This wheel takes the drive from the motor of a miniature servo and passes it to a small steel pinion on the same axis. The underside of the wheel is z 0.

The motor's pinion is brass with 7 teeth: module 0.3, 20°, profile shift +0.55, 2.9 over the tips, 4.2 mm away, with teeth from z -0.5 to 1.1. Plan for 0.05 of backlash.

The steel pinion has 8 teeth, module 0.3, shift +0.5, thinned by 0.02. They are turned down to 2.7 across from z 0 to 0.6, where a shoulder begins, and this end enters from above. The two must turn as one and never part.

A fixed deck lies at z -0.15 and another wheel sweeps past at z 0.85. Torque is 14 mN m at stall, speed up to 5,400 rpm, in grease. Quantity: 3,000 a year.

At 4.2 centres and module 0.3, a 7-tooth pinion leaves 21 teeth here, with a shift of -0.55 to match. The tips are at 6.55. The face is 0.6, the length of the pinion's seat, which leaves 0.25 to the wheel above.

Tooth force is 14 mN m / 3.15 mm = 4.4 N. All of it on one tooth tip bends the root to about 190 MPa, which brass carries. So I avoid hardening, and with it the distortion of a thin disc.

The hole is broached to the pinion's own tooth form, so torque passes by shape. It is 0.015 tight on the 2.7 tips and clears the flanks by 0.005 a side. The tips therefore centre and hold the wheel, and the flanks don't fight them. A conical lead-in on the upper face guides the pinion in. The blank is turned and broached, and the outer teeth are then hobbed.

The part in CadQuery (millimetres):

```python
"""Brass wheel."""

import math
import cadquery as cq

LEAD_IN, FINE_LEAD_IN = 0.2, 0.1
MODULE, PRESSURE_ANGLE, ROOT_FILLET = 0.3, 20, 0.1


class Gear:
    def __init__(self, module, teeth, shift, tip_d, pressure_angle, thinning):
        self.module = module
        self.teeth = teeth
        self.shift = shift
        self.tip_d = tip_d
        self.pressure_angle = pressure_angle
        self.thinning = thinning


# pinion, pinion_d, wheel, wheel_d, shift, face, backlash
STAGES = {
    1: (7, 2.9, 21, 6.55, 0.55, 0.6, 0.05),
    2: (8, 3.2, 26, 8.1, 0.5, 0.6, 0.04),
    3: (9, 3.5, 25, 7.8, 0.45, 0.7, 0.03),
    4: (9, 3.5, 25, 7.8, 0.45, 1.6, 0.02),
    5: (10, 3.8, 28, 8.8, 0.35, 2.8, 0.02),
}
PINION, WHEEL, FACE = {}, {}, {}
for stage, (pinion, pinion_d, wheel, wheel_d, shift, face, backlash) in STAGES.items():
    PINION[stage - 1] = Gear(MODULE, pinion, shift, pinion_d, PRESSURE_ANGLE, backlash / 2)
    WHEEL[stage] = Gear(MODULE, wheel, -shift, wheel_d, PRESSURE_ANGLE, backlash / 2)
    FACE[stage] = face
STUB_D = {1: 2.7, 2: 3.0, 3: 3.0, 4: 3.3}  # the pinion's teeth are turned down to this where its wheel sits
STUB_PRESS, FLANK_PLAY = 0.015, 0.005  # each wheel is tight on the tips of its stub, and slips over the flanks


def polar(r, angle):
    return cq.Vector(r * math.cos(math.radians(angle)), r * math.sin(math.radians(angle)), 0)


def root_d(g):
    return g.module * (g.teeth - 2.5 + 2 * g.shift)


def half_tooth(g, r):
    """Half the angle of an involute tooth at radius r; the flank is radial inside the base circle."""
    alpha = math.radians(g.pressure_angle)
    pitch_r = g.module * g.teeth / 2
    thickness = g.module * (math.pi / 2 + 2 * g.shift * math.tan(alpha)) - g.thinning
    at_r = math.acos(min(pitch_r * math.cos(alpha) / r, 1))
    return math.degrees(thickness / (2 * pitch_r) + math.tan(alpha) - alpha - math.tan(at_r) + at_r)


def socket_gear(n):
    """The toothed hole in wheel n, as a gear."""
    p = PINION[n]
    return Gear(p.module, p.teeth, p.shift, STUB_D[n] - STUB_PRESS, p.pressure_angle, p.thinning - 2 * FLANK_PLAY)


def teeth(g):
    """Outline of a spur gear, with a tooth on +X."""
    root, tip, pitch = root_d(g) / 2, g.tip_d / 2, 360 / g.teeth
    base = g.module * g.teeth / 2 * math.cos(math.radians(g.pressure_angle))
    radii = (base, (base + tip) / 2, tip)
    foot = half_tooth(g, base)
    toe = foot + math.degrees(ROOT_FILLET / root)
    tooth = []
    for side in (-1, 1):
        flank = [polar(r, side * half_tooth(g, r)) for r in radii]
        heel = polar(root + ROOT_FILLET, side * foot)
        tooth += [
            cq.Edge.makeThreePointArc(*flank),
            cq.Edge.makeLine(heel, flank[0]),
            cq.Edge.makeTangentArc(heel, polar(-1, side * foot), polar(root, side * toe)),
        ]
    tooth.append(cq.Edge.makeThreePointArc(*[polar(tip, side * half_tooth(g, tip)) for side in (-1, 0, 1)]))
    tooth.append(cq.Edge.makeThreePointArc(polar(root, toe), polar(root, pitch / 2), polar(root, pitch - toe)))
    return cq.Wire.assembleEdges(
        [
            edge.rotate(cq.Vector(0, 0, 0), cq.Vector(0, 0, 1), k * pitch)
            for k in range(g.teeth)
            for edge in tooth
        ]
    )


n = 1

wheel = (
    cq.Workplane("XY")
    .newObject([teeth(WHEEL[n]), teeth(socket_gear(n))])
    .toPending()
    .extrude(FACE[n])
)

# Lead-in on the side where the pinion enters
r = root_d(PINION[n]) / 2
depth = LEAD_IN + FINE_LEAD_IN
lead_in = cq.Solid.makeCone(r - FINE_LEAD_IN, r + LEAD_IN, depth, pnt=cq.Vector(0, 0, FACE[n] - depth))

result = wheel.cut(cq.Workplane(obj=lead_in))
```
